- Covers one plug-in electronics board in a drone's nose. Three different boards use the same part, side by side at 62 mm pitch.
- It stands on a main board, over a soft gasket, with M3 screws coming through from behind at (±23, ±33). Datum: the case's rim plane, z away from the main board.
- Plug-in board: 44 × 54 × 1.6, outer face at z = 6.6, screws at (−17, 22) and (17, −22).
- One of the boards carries a radio module, 33 × 27 × 4, centred at (0, −2). It gives off about 6 W through a soft pad, 24 × 20, 6 W/mK, that works at 1.1 thick.
- Another has a barometer, so the inside must follow the outer pressure, yet stay dry.
- Radio noise must stay in.
- 90,000 a year in all.

Shielding, cooling and one shape for three boards point to a metal case; die cast A380 serves all three in one part. How much radio noise escapes through the gasket's joint is to be tested.

- It is 56 × 76 × 17 mm, which leaves 6 mm to its neighbour. Walls are 3 mm at their thinnest and the roof 2. Seven fins, 5 mm high, stand on top.
- The room inside is cut off at the corners, so solid metal takes the four M3 threads.
- Two posts hold the board at z = 6.6.
- Three ribs come down from the roof to z = 11.7, which leaves the radio's pad its 1.1 mm. Their tips offer 283 mm², so 6 W costs 0.0011 / (6 × 0.000283) × 6 = 4 K. Over the other two boards they simply stay clear.
- A 2.5 mm hole near one end lets the case breathe. A membrane stuck over it inside keeps water out.

All walls draw one way; only holes are machined.

The model, in build123d:

```python
"""Module case."""

from math import radians, tan
from build123d import *

BOARD_T = 1.6
PAD_T = 1.5
PAD_GAP = 1.1
MODULE_SIZE = (56, 76, 17)
MODULE_SEAL_T = 2
MODULE_VENT = (3.5, -29)
MODULE_SCREWS, MODULE_BOARD_SCREWS, MODULE_GAP = [(x, y) for x in (-23, 23) for y in (-33, 33)], [(-17, 22), (17, -22)], 7
LINK_MODULE, LINK_Y, LINK_PAD = (33, 27, 4), -2, (24, 20, PAD_T)


def outline(points, radius=0):
    """A closed sketch through (x, y) or (x, y, corner radius)."""
    area = sum(a[0] * b[1] - a[1] * b[0] for a, b in zip(points, [*points[1:], points[0]]))
    with BuildSketch(mode=Mode.PRIVATE) as sketch:
        Polygon(*[tuple(p[:2]) for p in points][::1 if area > 0 else -1], align=None)
        for p in points:
            if r := p[2] if len(p) > 2 else radius:
                fillet(sketch.vertices().sort_by_distance((p[0], p[1], 0))[0], r)
    return sketch.sketch.face()


def oblong(x0, x1, y0, y1, radius=0):
    return outline([(x0, y0), (x1, y0), (x1, y1), (x0, y1)], radius)


def slab(width, height, radius=0, x=0, y=0):
    return oblong(x - width / 2, x + width / 2, y - height / 2, y + height / 2, radius)


def pad(sketch, z0, z1, draft=0, on=Location(), mode=Mode.ADD):
    """Extrudes the sketch from z0 to z1, narrowing by the draft on the way. on: one place or several."""
    down = z1 < z0
    with BuildPart(mode=Mode.PRIVATE) as feature:
        face = sketch.mirror(Plane.XZ) if down else sketch
        extrude(face if face.normal_at().Z > 0 else -face, abs(z1 - z0), taper=draft)
    add([place * Pos(0, 0, z0) * Rot(180 * down, 0, 0) * feature.part for place in (on if isinstance(on, list) else [on])], mode=mode)


def pocket(sketch, z0, z1, draft=0, on=Location()):
    pad(sketch, z0, z1, draft, on, Mode.SUBTRACT)


def turn(profile, on=Location(), mode=Mode.ADD):
    """Revolves (radius, z) or (radius, z, corner radius) about z."""
    with BuildPart(mode=Mode.PRIVATE) as feature:
        revolve(Plane.XZ * outline(profile), Axis.Z)
    add([place * feature.part for place in (on if isinstance(on, list) else [on])], mode=mode)


def boss(d, z0, z1, at=((0, 0),), draft=0, on=Location(), mode=Mode.ADD):
    """Round bosses, d across at z0 and narrowing toward z1."""
    turn([(0, z0), (d / 2, z0), (d / 2 - abs(z1 - z0) * tan(radians(draft)), z1), (0, z1)], [place * Pos(x, y) for place in (on if isinstance(on, list) else [on]) for x, y in at], mode)


def bore(d, z0, z1, at=((0, 0),), draft=0, on=Location()):
    boss(d, z0, z1, at, draft, on, Mode.SUBTRACT)


def drill(*groups):
    """Machined holes. A group is (mouths, diameter, depth, kind); each mouth's z points out of the metal."""
    for places, d, depth, kind in groups:
        if kind == "tap":
            core, end = (d - PITCH[d]) / 2, depth + 2 * PITCH[d]
            turn([(0, 1), (d / 2, 1), (d / 2, -depth), (core, -depth), (core, -end), (0, -end - 0.6 * core)], list(places), Mode.SUBTRACT)
        else:
            bore(d, 1, -depth, on=list(places))


def mouths(points, z, on=Location(), down=False):
    return [on * Pos(x, y, z) * Rot(180 * down, 0, 0) for x, y in points]


def mirrored(half):
    """A whole outline from its right half."""
    right = [p for p in half if p[0]]
    return right + [(-p[0], *p[1:]) for p in reversed(right)]


PITCH = {3: 0.5, 4: 0.7, 5: 0.8, 6: 1, 8: 1.25, 24: 1.5, 30: 1.5}
MODULE_ROOM = mirrored([(16, -35, 2), (25, -26, 2), (25, 26, 2), (16, 35, 2)])
MODULE_HOLES = [(mouths(MODULE_SCREWS, 0, down=True), 3, 8, "tap"), (mouths(MODULE_BOARD_SCREWS, MODULE_GAP + BOARD_T - MODULE_SEAL_T, down=True), 3, 7.5, "tap"), (mouths([MODULE_VENT], MODULE_SIZE[2]), 2.5, 3, "plain")]
blank = False

width, height, depth = MODULE_SIZE
with BuildPart() as part:
    pad(slab(width, height, 5), 0, depth, 1)
    pad(slab(2.2, height - 8), depth, depth + 5, 4, [Pos(x, 0, 0) for x in range(-21, 22, 7)])
    pocket(outline(MODULE_ROOM), 0, depth - 2, 2)
    boss(7, depth - 2, MODULE_GAP + BOARD_T - MODULE_SEAL_T, MODULE_BOARD_SCREWS, 2)
    pad(slab(5, LINK_PAD[1], 1, 0, LINK_Y), depth - 2, MODULE_GAP + BOARD_T - MODULE_SEAL_T + LINK_MODULE[2] + PAD_GAP, 2, [Pos(x, 0, 0) for x in (-8, 0, 8)])  # take the link module's heat
    if not blank:
        drill(*MODULE_HOLES)

result = part.part
```
